- A long, flat cover for the cable side of a robot's forearm.
- It closes a flat rim that is 100 mm high and rounded by a half circle at the wrist end. Datum: the wrist's bending axis, which is the centre of that half circle; the first number runs back toward the elbow.
- Five M3 threads in the rim: (−43, 0), (85, ±43) and (219, ±42).
- The rim offers a flat seat back to about 228 mm.
- Inside, cables swing up to 8 mm out of the rim's plane as the wrist bends.
- The arm passes close to machines, so nothing should stand out or catch.
- It should match a red arm, resist fire and keep out dust. It is bedded on liquid gasket.
- Volume: 600 a year.

The cover has to be shallow, yet clear cables that rise 8 mm. It is 15 mm deep with a 2.5 mm wall, which leaves 12.5 mm inside. It is 273 mm long and 96 mm high, 2 mm inside the rim at top, bottom and tip. I mould it in flame-retardant ABS, coloured red right through, so it needs no paint.

The outer edge is rounded by 10 mm so that it slides off obstacles. That leaves no flat for a screw head near the edge, so each screw sits in a scallop, on a lug 4 mm thick. The heads end well below the surface. The scallops open outward and have draft, so the two-plate mould needs no slides.

Shrinkage matters at this length. A tenth of a percent over the 262 mm between the end screws is 0.26 mm. The holes are therefore Ø3.8 for M3 screws.

The part in CadQuery (millimetres):

```python
"""Cable cover."""

from math import radians, tan
import cadquery as cq

FOREARM = 445
DRAFT = 1
ARM_R = 50
SIDE_COVER, COVER_WALL, COVER_LUG, COVER_MID, FAR_INSET, FAR_REAR = 15, 2.5, 4, -360, 2, -220
COVER_HOLE = 3.8


def side_screws(inset, rear):
    high = ARM_R - inset - 5
    return [(-high, 0), *[(COVER_MID + FOREARM, side * high) for side in (-1, 1)], *[(rear + FOREARM - 6, side * (high - 1)) for side in (-1, 1)]]


def dome(inset, rear, r, height, edge):
    high, end = ARM_R - inset, rear + FOREARM
    return (
        cq.Workplane("XY")
        .moveTo(0, -high)
        .lineTo(end - r, -high)
        .tangentArcPoint((r, r))
        .lineTo(end, high - r)
        .tangentArcPoint((-r, r))
        .lineTo(0, high)
        .threePointArc((-high, 0), (0, -high))
        .close()
        .extrude(height, taper=DRAFT)
        .faces(">Z")
        .edges()
        .fillet(edge)
    )


def scallop(x, y, half, rear, top, bottom):
    """A pocket around a screw, open to the outside, that narrows downwards."""
    out = (0, 0, -8, 0) if y < 0 else (0, 0, 0, 8) if y else (-8, 0, 0, 0)
    back = 8 if x > rear + FOREARM - 10 else 0
    x0, x1 = x - half + out[0], x + half + back
    y0, y1 = y - half + out[2], y + half + out[3]
    outline = cq.Sketch().rect(x1 - x0, y1 - y0).vertices().fillet(half - 0.1)
    plane = cq.Plane(origin=((x0 + x1) / 2, (y0 + y1) / 2, top), xDir=(1, 0, 0), normal=(0, 0, -1))
    return cq.Workplane(plane).placeSketch(outline).extrude(top - bottom, taper=2)


def side_cover_forms(inset, rear):
    """A long cover with five screws in scallops of its rounded edge."""
    outside = dome(inset, rear, 11, SIDE_COVER, 10)
    room = dome(inset + COVER_WALL, rear - COVER_WALL, 11 - COVER_WALL, SIDE_COVER - COVER_WALL, 10 - COVER_WALL)
    # Holes that the mould's pins form
    pin = cq.Solid.makeCone(COVER_HOLE / 2, COVER_HOLE / 2 + COVER_LUG * tan(radians(DRAFT)), COVER_LUG)
    for x, y in side_screws(inset, rear):
        outside = outside.cut(cq.Workplane(obj=pin.translate(cq.Vector(x, y, 0))))
        outside = outside.cut(scallop(x, y, 4, rear, SIDE_COVER + 1, COVER_LUG))
        room = room.cut(scallop(x, y, 6, rear, SIDE_COVER, -1))
    return outside, room


outside, room = side_cover_forms(FAR_INSET, FAR_REAR)

result = outside.cut(room)
```
